The robot's rear shell has a round hole in each rear quarter that needs a blank. The blank should look like part of the shell.

Datum: the hole's centre on the outer surface, with the hole's axis square to that surface.
- Hole 18 mm across, through a wall 2.5 mm thick.
- The surface curves in both directions. Upright, its radius is 56 mm below the centre and 36 mm above it. Round the robot's vertical axis, which is 170.5 mm away, it is a surface of revolution. The hole's axis points 23° upward.
- The shell is still open from inside when the blank goes in.

A thumb may press on it from outside with 20 N, and it must not fall in or out. Indoor use, household cleaners. We need 120,000 a year, two per robot, and one shape should serve both sides.

A thumb pushes inward, but the blank goes in from inside, so glue has to hold it against that push; a flange gives the glue its area. The piece is a plug with a flange behind it, moulded in ABS.

The plug is 17.5 across, 0.25 clear all round, and its face is cut by the shell's own surface, so it lies flush. The flange is 22 across and follows the inside of the wall with 0.05 for glue. That ring of contact, 2 wide, also keeps the cap from coming out.

Solid, the plug would be 5.5 thick and sink at the face. A pocket from behind, 13.5 across and drafted 2°, leaves 2.4 at the middle of the face and about 2 round the side. The curve differs above and below the centre but is the same to left and right, so one mould serves both holes. The cap does have a right way up, but plug, flange and pocket are all round and don't show it. A quarter turn off, the flange's rim meets the wall above and below and holds the face about 1.1 too deep; upside down, the cap sits askew. So the pocket's floor has a raised arrow that points up, 8 long and 0.3 high, which can be seen from inside as the cap goes in. Under the arrow the face is 2.7 thick.

The part in CadQuery (millimetres):

```python
"""Side cap."""

import math
import cadquery as cq

WALL = 2.5
BODY_R, WIDE_Z, FLANK_R, FLANK_ANGLE, SHOULDER_R, TUCK_R = 175, 42, 56, 23, 36, 28
CAP_D, CAP_BEARING, CAP_Z = 18, 45.5, 64


def polar(r, angle, x=0, y=0):
    return x + r * math.cos(math.radians(angle)), y + r * math.sin(math.radians(angle))


def pin(x, y, z0, z1, d):
    return cq.Solid.makeCylinder(d / 2, abs(z1 - z0), cq.Vector(x, y, min(z0, z1)))


def post(x, y, root, tip, d, draft):
    """A drafted round post, d across at its tip."""
    high = abs(tip - root)
    return cq.Workplane(obj=cq.Solid.makeCone(d / 2 + high * math.tan(math.radians(draft)), d / 2, high, cq.Vector(x, y, root), cq.Vector(0, 0, tip - root)))


CAP_TILT = math.degrees(math.asin((CAP_Z - WIDE_Z) / FLANK_R))
CAP_R = polar(FLANK_R, CAP_TILT, BODY_R - FLANK_R)[0]


def skin(inset=0):
    flank, tuck = (BODY_R - FLANK_R, WIDE_Z), (BODY_R - TUCK_R, WIDE_Z)
    shoulder = polar(FLANK_R - SHOULDER_R, FLANK_ANGLE, *flank)
    arcs = [[polar(r - inset, a, *centre) for a in (a0, (a0 + a1) / 2, a1)] for r, a0, a1, centre in ((TUCK_R, -65, 0, tuck), (FLANK_R, 0, FLANK_ANGLE, flank), (SHOULDER_R, FLANK_ANGLE, 90, shoulder))]
    section = cq.Workplane("XZ").moveTo(0, arcs[0][0][1]).lineTo(*arcs[0][0])
    for _, mid, end in arcs:
        section = section.threePointArc(mid, end)
    return section.lineTo(0, arcs[2][2][1]).close().revolve(360, (0, 0, 0), (0, 1, 0))


at = (
    cq.Location((0, 0, 0), (0, 0, 1), CAP_BEARING)
    * cq.Location((0, -CAP_R, CAP_Z))
    * cq.Location((0, 0, 0), (1, 0, 0), 90 - CAP_TILT)
)
plug = cq.Workplane(obj=pin(0, 0, -5.5, 1, CAP_D - 0.5).moved(at)).intersect(skin())
flange = cq.Workplane(obj=pin(0, 0, -5.5, 0, CAP_D + 4).moved(at)).intersect(skin(WALL + 0.05))
cap = cq.Workplane(obj=plug.union(flange).val().moved(at.inverse))
cap = cap.cut(post(0, 0, -6, -2.4, CAP_D - 4.5, 2))

# raised arrow on the pocket's floor, which points up in the shell
arrow = (
    cq.Workplane("XY", origin=(0, 0, -2.7))
    .polyline([(0, 4), (-3, 0.5), (-1, 0.5), (-1, -4), (1, -4), (1, 0.5), (3, 0.5)])
    .close()
    .extrude(0.5)
)

result = cap.union(arrow)
```
